Two radio antennas stand on the flat top deck of a hospital robot, one on each side. Each needs a cover that lets the signal through and that staff can wipe.

- Antenna: a disc 30 mm across and 14 high, glued to the deck at the cover's centre.
- Its cable goes down through a 7 mm hole, 22 mm behind that centre.
- Deck: 3 mm plastic sheet. It has two 3.4 mm holes, 22 mm to the left and right of the centre, for 2.9 x 9.5 mm tapping screws from below.
- On the inner side, the folded arm's camera passes 39 mm from the centre, from 12 mm above the deck upward.
- A round well in the deck begins 40 mm behind the centre.
- One shape should serve both sides. 400 a year.

Metal would screen the antenna, and 400 small covers a year do not call for a mould, so I sinter it in black PA12 with a 2 mm wall. As it leaves the powder, that surface is rough and slightly porous and would hold dirt, so each cover is vapour-smoothed before it is fitted.

The foot is 74 x 66 mm, which covers antenna and cable hole and stops 7 mm short of the well. The top narrows to 58 x 42 mm and leans 5 mm outward. At the height where the camera passes, the inner side has already drawn back to about 32 mm from the centre, so 7 mm stay free.

The cover is 29 mm high, with a generous 13 mm rounding at the top that a cloth follows.

Two 7 mm posts inside take the screws from below, in 2.3 mm pilots 9 mm deep, so no head shows. Front and back are alike. Turned half round, the same piece leans the other way and fits the other side.

The part in build123d (millimetres):

```python
"""Antenna pod."""

from build123d import *

POD_FOOT = (74, 66)
POD_TOP = (58, 42)
POD_LEAN = 5
POD_H = 29
POD_BLEND = 13
POD_SCREW = 22
PILOT = 2.3  # for screws of 2.9 and 3 that form their own thread


def rod(at, d, z0, z1):
    """A round bar along the Z of a place."""
    return at * Solid.make_cylinder(d / 2, z1 - z0, Plane((0, 0, z0)))


POD_SCREWS = [(-POD_SCREW, 0), (POD_SCREW, 0)]


def pod_body(wall):
    with BuildPart() as body:
        with BuildSketch():
            RectangleRounded(POD_FOOT[0] - 2 * wall, POD_FOOT[1] - 2 * wall, 14 - wall)
        with BuildSketch(Plane.XY.offset(POD_H - wall)):
            with Locations((POD_LEAN, 0)):
                RectangleRounded(POD_TOP[0] - 2 * wall, POD_TOP[1] - 2 * wall, 14 - wall)
        loft()
        fillet(body.edges().group_by(Axis.Z)[-1], POD_BLEND - wall)
    return body.part


with BuildPart() as pod:
    add(pod_body(0))
    add(pod_body(2).cut(*(rod(Pos(*p), 7, 0, POD_H) for p in POD_SCREWS)), mode=Mode.SUBTRACT)
    add([rod(Pos(*p), PILOT, 0, 9) for p in POD_SCREWS], mode=Mode.SUBTRACT)

result = pod.part
```
